One end of the beam that holds an autoclave's door shut turns on a vertical 19.9 mm pin, and the part to design carries that pin on the front of the machine and also ends the door's swing, a little past 100 degrees. Behind the pin's axis by 39 mm is the mounting face, with three 11 mm holes in a vertical row, 42 mm apart, for M10 screws from behind; the beam's end is 79 mm high over its bushes and has on its far side a square corner 18 mm out from the axis and 18 mm in front of it, while the rest of that end stays within 18 mm of the axis toward the rear. The pull toward the user reaches 37 kN at the 6.3 bar the door must survive, the opening round the hinge in the door's liner is 130 mm high and runs from 23 mm on the door's side of the axis out through the liner's edge, 12 mm beyond the axis, and 300 are built a year.

A fork holds the pin on both sides of the beam, so the pin is not left as a cantilever. I mill it from one sawn piece of S355, 36 x 57 x 120 mm, and zinc plate it. Welded ears would have to be bored in line afterwards.

The gap is 79.4 mm, 0.4 more than the beam's end. Each ear is 20.3 mm thick and takes half the pull: 18,400 / ((36 - 20) x 20.3) = 57 MPa beside the 20 mm bore.

The web between the ears is also the door stop. Its face lies 21 mm behind the pin's axis. The beam's rear passes it with 3 mm to spare, but the square corner, 25.5 mm from the axis, meets it at 100.5 degrees. No separate buffer is needed.

The M10 threads are 16 mm deep. The outer two lie close behind the ears, so the pull reaches the screws with little bending.

The part in CadQuery (millimetres):

```python
"""Hinge block."""

import cadquery as cq

HINGE_Y = -39
EYE_R = 18
PIN_D = 20
HINGE_H = 120
HINGE_GAP = 79.4
HINGE_WEB = 21
HINGE_HOLES = [(0, z) for z in (-42, 0, 42)]
YOKE_TAP = (10, 16, 8.5, 20)


def holes(d, depth):
    return (
        cq.Workplane("XZ", origin=(0, -HINGE_Y, 0))
        .pushPoints(HINGE_HOLES)
        .circle(d / 2)
        .extrude(depth)
    )


def tapped(body, d, depth, core, core_depth):
    return body.cut(holes(d, depth)).cut(holes(core, core_depth))


part = (
    cq.Workplane("XY")
    .moveTo(-EYE_R, 0)
    .threePointArc((0, -EYE_R), (EYE_R, 0))
    .lineTo(EYE_R, -HINGE_Y)
    .lineTo(-EYE_R, -HINGE_Y)
    .close()
    .moveTo(0, 0)
    .circle(PIN_D / 2)
    .extrude(HINGE_H / 2, both=True)
    .cut(cq.Workplane("XY").box(2 * HINGE_WEB, 2 * HINGE_WEB, HINGE_GAP))
)

result = tapped(part, *YOKE_TAP)
```
